Two cables enter a sewer robot's camera unit from behind, over a small motor room. This part closes that room and holds the cable glands. Distances count aft from the front end of the face it sits on.

- Face: 34 wide, 52 long, with an opening 20 wide from 3 to 48 mm. The gasket is 0.5 mm thick when squeezed.
- M2.5 threads at 5, 15 and 47.5 mm, 13.5 to each side.
- Glands: two M8 x 1, facing aft, 10 across flats, thread 6 long.
- Room: up to 17 mm above the face, in the tightest pipe.
- It meets the pipe's crown first when driving forward. A 2 mm wear plate, 34 x 15.5, will be screwed on there with four M2.
- 1.2 bar of gas inside; sewage outside.
- 200 a year.

Only the glands need height, so the hood is low in front and tall behind. It is 3 mm thick over the first 21 mm, then climbs at 35° to its top, 15.5 mm above the face. The slope lets it glide under a pipe joint, and has the four M2 threads for the wear plate.

At the back, a pocket 8 long and 12 deep takes the cables as they turn down into the motor room. The wall behind it is 6 mm thick, the length of the glands' thread. The glands stand 14 mm apart, so their hexagons clear each other.

Gas over the whole face would push with 34 × 52 × 0.12 = 212 N, or 35 N a screw. Six screws are there for the thin front, which would lift off its gasket between fewer. The rear two are sunk into the top. It is milled from 6061 and anodised.

The model, in build123d:

```python
"""Hood. y points aft and z up; the face that it sits on starts at y = 111 and lies at z = 38, with the gasket between."""

from functools import cache
from math import cos, radians, sin, tan
from build123d import *

X, Y, Z = Vector(1, 0, 0), Vector(0, 1, 0), Vector(0, 0, 1)
SIDES = (1, -1)
CUT = Mode.SUBTRACT
DOWN = (Align.CENTER, Align.CENTER, Align.MAX)
COARSE = {1.6: 0.35, 2: 0.4, 2.5: 0.45, 3: 0.5, 4: 0.7, 5: 0.8, 6: 1}
CLEAR = {1.6: 1.8, 2: 2.4, 2.5: 2.9, 3: 3.4, 4: 4.5, 6: 6.6}
COUNTERBORE = {1.6: 3.3, 2: 4.2, 2.5: 5, 3: 6}
GAP = 0.5
PORT = 8
CARRIER_FRONT = 111
NECK_X = 17
NECK_Z = (16.5, 38)
NECK_ROOM, HOOD_REAR, HOOD_T, HOOD_TOP, HOOD_RAMP, HOOD_SLOPE = (10, 114, 159), 163, 3, 53.5, 134, 35
HOOD_PLATE_SCREWS = [(s * 13, v) for s in SIDES for v in (6, 14.5)]
HOOD_SCREWS, HOOD_GLANDS = [(s * 13.5, y) for y in (116, 126, 158.5) for s in SIDES], [(-7, 46), (7, 46)]


def plan(z):
    """Sketch in (x, y), extrude upward."""
    return Plane.XY.offset(z)


def side(x):
    """Sketch in (y, z), extrude toward +x."""
    return Plane.YZ.offset(x)


def on_y(y, spots):
    return [(x, y, z) for x, z in spots]


def on_z(z, spots, y0=0):
    return [(x, y + y0, z) for x, y in spots]


def polar(r, count, start=0):
    return [(r * cos(radians(start + 360 * k / count)), r * sin(radians(start + 360 * k / count))) for k in range(count)]


def facing(spots, out):
    """A place at each spot, its z along out and its x upward where it can be."""
    across = X if abs(out.Z) > 0.99 else Z - out * out.Z
    return [Location(Plane(spot, across, out)) for spot in spots]


def patch(u0, u1, v0, v1, r=0, mode=Mode.ADD):
    with Locations(((u0 + u1) / 2, (v0 + v1) / 2)):
        RectangleRounded(abs(u1 - u0), abs(v1 - v0), r, mode=mode) if r else Rectangle(abs(u1 - u0), abs(v1 - v0), mode=mode)


def outline(corners, mode=Mode.ADD):
    turn = sum(a[0] * b[1] - b[0] * a[1] for a, b in zip(corners, corners[1:] + corners[:1]))
    Polygon(*(corners if turn > 0 else corners[::-1]), align=None, mode=mode)


def blend_inside(r):
    """Rounds the sketch's inside corners for the cutter."""
    shape = faces()[0]
    fillet([v for v in vertices() if sum(shape.is_inside((v.X + du, v.Y + dv, 0)) for du, dv in polar(0.05, 36, 3)) > 19], r)


def holes(spots, out, *steps, lead=0):
    """Stepped holes (diameter, depth) into the face that looks along out, with a lead-in at the first step."""
    with Locations(*facing(spots, out)):
        for d, depth in steps:
            Cylinder(d / 2, depth, align=DOWN, mode=CUT)
        if lead:
            Cone(steps[0][0] / 2, steps[0][0] / 2 + lead, lead, align=DOWN, mode=CUT)


def tapped(spots, out, m, grip, start=0):
    """Blind threads for a screw that enters by grip: the tap runs on past its tip, and the drill past the tap."""
    thread = round(start + grip + 1.6 * COARSE[m], 1)
    holes(spots, out, (m, thread), (m - COARSE[m], round(thread + 1.7 * COARSE[m], 1)))


def counterbored(spots, out, m, deep, through):
    holes(spots, out, (COUNTERBORE[m], deep), (CLEAR[m], through))


HOOD_BASE = NECK_Z[1] + GAP
HOOD_CREST = HOOD_RAMP + (HOOD_TOP - HOOD_BASE - HOOD_T) / tan(radians(HOOD_SLOPE))
RAMP = Pos(0, HOOD_RAMP, HOOD_BASE + HOOD_T) * Rot(HOOD_SLOPE, 0, 0)
RAMP_OUT, RAMP_SCREWS = Z.rotate(Axis.X, HOOD_SLOPE), [(RAMP * Pos(*spot)).position for spot in HOOD_PLATE_SCREWS]


@cache
def make_hood():
    with BuildPart() as hood:
        with BuildSketch(side(-NECK_X)):
            outline([(CARRIER_FRONT, HOOD_BASE), (HOOD_REAR, HOOD_BASE), (HOOD_REAR, HOOD_TOP), (HOOD_CREST, HOOD_TOP), (HOOD_RAMP, HOOD_BASE + HOOD_T), (CARRIER_FRONT, HOOD_BASE + HOOD_T)])
            blend_inside(6.5)
        extrude(amount=2 * NECK_X)
        with BuildSketch(plan(HOOD_BASE)):
            patch(-NECK_ROOM[0] - 1.2, NECK_ROOM[0] + 1.2, HOOD_REAR - 14, HOOD_REAR - 6, 2.1)
        extrude(amount=12, mode=CUT)
        holes(on_y(HOOD_REAR, HOOD_GLANDS), Y, (PORT, 8.5))
        holes(on_z(HOOD_BASE, HOOD_SCREWS[:4]), -Z, (CLEAR[2.5], HOOD_T))
        counterbored(on_z(HOOD_TOP, HOOD_SCREWS[4:]), Z, 2.5, 3, HOOD_TOP - HOOD_BASE)
        tapped(RAMP_SCREWS, RAMP_OUT, 2, 3)
    return hood.part


result = make_hood()
```
